This leg turns a motor's rotation into a walking step on a 38 g robot. Datum: the motor's axis in the leg's mid-plane, x outboard, y rearward, z up, in mm.

A crank pin at 3.0 radius turns at up to 6.25 turns/s. It carries a free 1.15 sleeve, and stops leave the leg 4.0 along the pin, centred on x 0. The crank's arm stays inside x −3.5.

The body offers a fixed face at y 12.54, from x −10.4 to 2.5 and z −0.8 to 4.2. Two level tabs stand out of it, 2.4 wide and 0.1 thick with 4.2 wide ears that fold, at x −7.0, z 2.76 and x −0.5, z 0.77.

The foot carries 0.19 N, reaches at least 20 below the axis, and steps 12 long and 4 high. Stay under z 22. Users change the leg with tweezers. Draw it with the crank at 163°, from rearward toward up. 20 a year, dry indoor use.

One crank and one fixed face suggest a four-bar: the shank rides on the pin, and a thigh ties its top to the face. I cut both, with their hinges and a mounting flap, as one laser blank of 0.1 mm acetate, so there are no joints to assemble.

Shank and thigh fold into triangular beams with sides of about 5 mm, closed by hooked tabs. The shank runs 21.75 mm below the pin. The pin crosses 2.2 mm ahead of its back, through 1.6 × 1.3 mm slots, because the faces slant.

Hip and knee are single film, 4 mm wide and 1.9 and 2.0 mm long, with 0.25 mm radii at their roots. Formed at mid-travel, the hip bends 14° each way: 0.05 × 0.244 / 1.9 = 0.64 % strain. They are still what will wear out.

The flap's two slots, 2.8 × 0.6 mm, pass the tabs with their ears folded. One slot has its spare room above the tab and the other below, so together they fix the height.

The part in CadQuery (millimetres):

```python
"""Front right leg, drawn about its crank pin with the shank upright.

The places of body, motor and hinges are measured from the middle of the body's roof.
From the motor's axis in the leg's mid-plane, that point lies at x -32.7, y 4.16, z 4.19.
"""

import math
import cadquery as cq

FILM = 0.1
CREASE_R = 0.1
SLIT = 0.3  # between panels that lie side by side in the blank
PLAY = 0.05  # between a panel's edge and the panel that it faces
DASH, DASH_W, DASH_PITCH = 2.0, 0.4, 4.2  # perforation of the creases
SLOT_L, SLOT_W = 2.8, 0.6  # a tab passes with its ears folded back: 0.4 thick, and 0.4 wider than its neck
SLOT_EDGE = 0.15  # from a tab's mid-plane to the slot's edge that locates it
BODY_W = 44.5
BODY_L = 16.75
ANCHOR_END, ANCHOR_W = 35.2, 5.0  # the body's anchor arm, whose rear is the fixed face
STRAPS = ((25.7, 165, 1), (32.2, 143, -1))  # x, angle and room of the strips folded under the arm, which end in the fixed face's two tabs
LEG_X = 32.7
MOTOR_Y, MOTOR_Z = -4.16, -4.19
THROW = 3.0
HIP_Z, HIP_L = -0.6, 1.9  # where the hip hinge leaves the flap, and its length
FLAP_GLUE = 0.05  # transfer adhesive over the whole flap fixes the hip to the arm, and peels off when a leg is worn
THIGH_L = 15.35  # gives 16.83 from hip to knee
KNEE_L = 2.0
HINGE_W, HINGE_ROOT_R = 4.0, 0.25
SHANK_UP, SHANK_DOWN = 15.35, 21.75  # give 16.18 from knee to crank pin, and 21.86 from there to the foot
PIN_OFFSET = 2.2  # from the shank's back
BEAM_BACK, BEAM_FACES, BEAM_LIP = 4.85, (5.02, 5.2), 2.0  # widths in the flat; the last face wraps over the back
SHANK_LAP, SHANK_TAPER, THIGH_LAP, THIGH_TAPER = 4.1, 7.0, 2.5, 5.0  # the laps that close the beams, and where they run out
LAP_GAPS = ((-13.4, -10.6), (-SHANK_DOWN, -17.0))
KNEE_VEE, HIP_VEE = 3.3, 4.4
HOOK_L, HOOK_NECK, HOOK_H, HOOK_R, HOOK_SLOT_U = 7.5, 5.0, 2.4, 0.7, -0.7
SHANK_HOOKS = ((-13.2, -1), (4.9, 1))  # place along the shank, and the way the hook points
THIGH_HOOK = 8.0  # from the knee
WINDOW_L, WINDOW_W = 5.6, 1.1
PIN_HOLE, APEX_HOLE_D = (1.6, 1.3), 1.5
CRANK_ANGLE = 163.0  # from +y toward +z


def allowance(angle, radius=CREASE_R):
    return math.radians(abs(angle)) * (radius + FILM / 2)


def setback(angle):
    """From a crease's line to the corner in which the mid-planes of its two panels meet."""
    return (CREASE_R + FILM / 2) * math.tan(math.radians(abs(angle)) / 2) - allowance(angle) / 2


CORNER = setback(90) + FILM / 2  # from a square crease's line to its outer corner


def dashes(start, end):
    """The places of a crease's perforations, spread evenly about its middle."""
    (u, v0), (_, v1) = start, end
    count = math.floor((v1 - v0 + 2 * SLIT) / DASH_PITCH)
    return [(u, (v0 + v1) / 2 + (k - (count - 1) / 2) * DASH_PITCH) for k in range(count)]


def polygon_face(points):
    return cq.Face.makeFromWires(cq.Wire.makePolygon(points, close=True))


def folded(blank, creases, base, plane):
    """The panels and bends of a blank; the panel that holds the point base lies on plane."""
    up, zones, bridges = cq.Vector(0, 0, 1), [], []
    middle = up * (FILM / 2)
    sheet = blank.solids().val()
    for start, end, angle, radius in creases:
        start, end = cq.Vector(*start), cq.Vector(*end)
        half = allowance(angle, radius) / 2
        left = up.cross(end - start).normalized()
        zone = polygon_face([start - left * half, end - left * half, end + left * half, start + left * half])
        zones.append(cq.Solid.extrudeLinear(zone, up * FILM))
        for edge in cq.Edge.makeLine(start + middle, end + middle).intersect(sheet).Edges():
            ends = (edge.startPoint() - middle, edge.endPoint() - middle)
            bridges += [(angle, radius, ends, way, half) for way in (left, left * -1)]

    panels = sheet.cut(*zones).Solids()

    def panel_at(point):
        return next(k for k, panel in enumerate(panels) if panel.isInside(point + middle))

    bridges = [
        (angle, radius, ends, way, half, *(panel_at((ends[0] + ends[1]) * 0.5 + way * (s * (half + 0.01))) for s in (-1, 1)))
        for angle, radius, ends, way, half in bridges
    ]
    queue, solids = [panel_at(cq.Vector(*base))], []
    poses = {queue[0]: plane.location}
    for done, panel in enumerate(queue):
        solids.append(panels[panel].moved(poses[panel]))
        for angle, radius, ends, way, half, near, far in bridges:
            if near == panel and far not in queue[:done]:
                a, b = ends[0] - way * half, ends[1] - way * half
                pivot = a + up * (FILM + radius if angle > 0 else -radius)
                axis = way.cross(up) * math.copysign(1, angle)
                section = polygon_face([a, b, b + up * FILM, a + up * FILM])
                solids.append(cq.Solid.revolve(section, abs(angle), pivot, pivot + axis).moved(poses[panel]))
                if far not in poses:
                    turn = cq.Location(cq.Vector(0, 0, 0), axis, abs(angle))
                    back = cq.Location(pivot * -1 - way * (2 * half))
                    poses[far] = poses[panel] * cq.Location(pivot) * turn * back
                    queue.append(far)
    return solids[0].fuse(*solids[1:], glue=True).clean()


def patch(u0, u1, v0, v1):
    return cq.Workplane("XY").box(u1 - u0, v1 - v0, FILM, centered=False).translate((u0, v0, 0))


def locating_slot(u, v, room):
    """One edge lies close to the tab; the room for its folded ears lies toward +v (1) or -v (-1)."""
    middle = v + room * (SLOT_W / 2 - SLOT_EDGE)
    return patch(u - SLOT_L / 2, u + SLOT_L / 2, middle - SLOT_W / 2, middle + SLOT_W / 2)


STRAP_V = BODY_L / 2 - ANCHOR_W + CORNER
STRAP_REACH = 0.7  # from a strap's last crease to the arm's rear face


def strap_run(angle):
    """The height at which a strap's tab leaves the arm."""
    slope, radius = math.radians(180 - angle), CREASE_R + FILM / 2
    y = STRAP_V + allowance(angle) / 2 - radius * math.sin(slope)
    z = -FILM - CREASE_R - radius * math.cos(slope)
    length = (BODY_L / 2 - STRAP_REACH - y) / math.cos(slope)
    return z - length * math.sin(slope)


def polar(length, heading):
    """A step in the leg's plane, as y + iz."""
    return complex(length * math.cos(heading), length * math.sin(heading))


def hinge(start, heading, length, fold):
    """A film hinge that bends evenly: the point about which it turns, and its end."""
    radius = length / fold
    centre = start + polar(radius, heading + math.pi / 2)
    pivot = centre + polar(radius * math.sin(fold / 2) / (fold / 2), heading + (fold - math.pi) / 2)
    return pivot, centre + polar(radius, heading + fold - math.pi / 2)


def linkage(crank):
    """How far hip and knee are folded when the shank's holes lie on the crank pin."""
    pin = complex(MOTOR_Y, MOTOR_Z) + polar(THROW, math.radians(crank))
    hip_fold, knee_fold = math.radians(45), math.radians(135)
    cross = lambda a, b: (a.conjugate() * b).imag
    for _ in range(10):
        thigh = math.pi / 2 + hip_fold
        hip, end = hinge(complex(BODY_L / 2 + FLAP_GLUE + FILM / 2, HIP_Z), math.pi / 2, HIP_L, hip_fold)
        knee, end = hinge(end + polar(THIGH_L, thigh), thigh, KNEE_L, knee_fold)
        hole = end + complex(SHANK_UP, -PIN_OFFSET) * polar(1, thigh + knee_fold)
        by_hip, by_knee = 1j * (hole - hip), 1j * (hole - knee)
        hip_fold += cross(pin - hole, by_knee) / cross(by_hip, by_knee)
        knee_fold += cross(by_hip, pin - hole) / cross(by_hip, by_knee)
    return math.degrees(hip_fold), math.degrees(knee_fold)


BEAM_U = (-BEAM_BACK / 2, BEAM_BACK / 2, BEAM_BACK / 2 + BEAM_FACES[0], BEAM_BACK / 2 + sum(BEAM_FACES))
LIP_U = BEAM_U[3] + BEAM_LIP
THIGH_V = (SHANK_UP + KNEE_L, SHANK_UP + KNEE_L + THIGH_L)
FLAP_V = THIGH_V[1] + HIP_L
BEAMS = ((-SHANK_DOWN, SHANK_UP - SLIT), (THIGH_V[0] + SLIT, THIGH_V[1] - SLIT))
HOOKS = (*SHANK_HOOKS, (THIGH_V[0] + THIGH_HOOK, -1))
LEG_BASE = (1.0, -5.0)
LEG_PLANE = cq.Plane.named("XZ", (0, PIN_OFFSET + FILM / 2, 0))


def beam_creases():
    """Start, end, angle and radius of each crease along the beams."""
    lips = [((LIP_U, v - HOOK_NECK / 2), (LIP_U, v + HOOK_NECK / 2), 90, CREASE_R) for v, _ in HOOKS]
    return lips + [((u, v0), (u, v1), 120, CREASE_R) for v0, v1 in BEAMS for u in BEAM_U]


def leg_creases(crank):
    hip_fold, knee_fold = linkage(crank)
    hinges = [(SHANK_UP + KNEE_L / 2, KNEE_L, knee_fold), (FLAP_V - HIP_L / 2, HIP_L, hip_fold)]
    return beam_creases() + [
        ((BEAM_U[0], v), (BEAM_U[1], v), -fold, length / math.radians(fold) - FILM / 2)
        for v, length, fold in hinges
    ]


def leg_blank():
    """Shank, knee hinge, thigh, hip hinge and flap of a right leg."""
    u0, u1, apex, u3 = BEAM_U
    (foot, shank_top), (thigh_knee, thigh_hip) = BEAMS
    back0, lip = u0 + SLIT, LIP_U - SLIT
    rise = lambda height: height / math.sin(math.radians(60)) - setback(120)  # from a beam's crease up its slanted face

    # Shank and thigh: lap, back, two faces and lip, cut back in a vee where the hinges swing
    shank = (
        cq.Workplane("XY")
        .polyline([
            (u0 - SHANK_LAP, foot), (lip, foot), (lip, shank_top), (u3 - SLIT, shank_top), (apex, shank_top - KNEE_VEE),
            (u1 + SLIT, shank_top), (u0 - SLIT, shank_top), (u0 - SHANK_LAP, shank_top - SHANK_TAPER),
        ])
        .close()
        .extrude(FILM)
    )
    thigh = (
        cq.Workplane("XY")
        .polyline([
            (u0 - THIGH_LAP, thigh_knee), (u1 + SLIT, thigh_knee), (apex, thigh_knee + KNEE_VEE), (u3 - SLIT, thigh_knee),
            (lip, thigh_knee), (lip, thigh_hip), (u3 - SLIT, thigh_hip), (apex, thigh_hip - HIP_VEE), (u1 + SLIT, thigh_hip),
            (u0 - SLIT, thigh_hip), (u0 - THIGH_LAP, thigh_knee + THIGH_TAPER),
        ])
        .close()
        .extrude(FILM)
    )
    for gap in LAP_GAPS:
        shank = shank.cut(patch(u0 - SHANK_LAP, back0, *gap))

    # Hinges with round roots, and the flap that lies on the anchor arm
    blank = (
        shank
        .union(patch(-HINGE_W / 2, HINGE_W / 2, shank_top, thigh_knee))
        .union(thigh)
        .union(patch(-HINGE_W / 2, HINGE_W / 2, thigh_hip, FLAP_V + SLIT))
        .union(patch(BODY_W / 2 + SLIT - LEG_X, ANCHOR_END - LEG_X, FLAP_V + PLAY, FLAP_V + HIP_Z + ANCHOR_W))
    )
    blank = (
        blank.edges("|Z")
        .filter(lambda edge: math.isclose(abs(edge.Center().x), HINGE_W / 2, abs_tol=1e-6))
        .fillet(HINGE_ROOT_R)
    )
    for x, angle, room in STRAPS:
        blank = blank.cut(locating_slot(x - LEG_X, FLAP_V + HIP_Z - strap_run(angle), room))

    # Hooked tabs on the lip, their slots in the back, and a window in the face over each
    for v, way in HOOKS:
        hook = (
            cq.Workplane("XY")
            .center(LIP_U + (SLIT + HOOK_H) / 2, v + way * (HOOK_L - HOOK_NECK) / 2)
            .rect(HOOK_H - SLIT, HOOK_L)
            .extrude(FILM)
            .edges("|Z")
            .fillet(HOOK_R)
        )
        neck = patch(lip, LIP_U + HOOK_H / 2, v - HOOK_NECK / 2, v + HOOK_NECK / 2)
        slot = cq.Workplane("XY").center(HOOK_SLOT_U, v).rect(SLOT_W, HOOK_NECK + SLIT).extrude(FILM)
        window = cq.Workplane("XY").center((u1 + apex) / 2, v).slot2D(WINDOW_L, WINDOW_W, 90).extrude(FILM)
        blank = blank.union(neck).union(hook).cut(slot).cut(window)

    # The crank pin crosses both faces and the lap
    pin_holes = (
        cq.Workplane("XY")
        .pushPoints([(u0 - rise(PIN_OFFSET), 0), (u1 + rise(PIN_OFFSET), 0), (u3 - rise(PIN_OFFSET + FILM + PLAY), 0)])
        .slot2D(*PIN_HOLE)
        .extrude(FILM)
    )
    apex_hole = cq.Workplane("XY").center(apex, 0).circle(APEX_HOLE_D / 2).extrude(FILM)
    blank = blank.cut(pin_holes).cut(apex_hole)

    # Perforation, wherever a crease has film on both sides of a whole dash
    solid = blank.solids().val()
    whole = lambda u, v: all(solid.isInside(cq.Vector(u, v + s * (DASH / 2 + 0.5), FILM / 2)) for s in (-1, 0, 1))
    places = [place for start, end, _, _ in beam_creases() for place in dashes(start, end) if whole(*place)]
    return blank.cut(cq.Workplane("XY").pushPoints(places).rect(DASH_W, DASH).extrude(FILM))


def make_leg(crank):
    """A leg about its crank pin, the shank upright, with its hinges folded as that crank angle sets them."""
    return cq.Workplane(obj=folded(leg_blank(), leg_creases(crank), LEG_BASE, LEG_PLANE))


result = make_leg(CRANK_ANGLE)
```
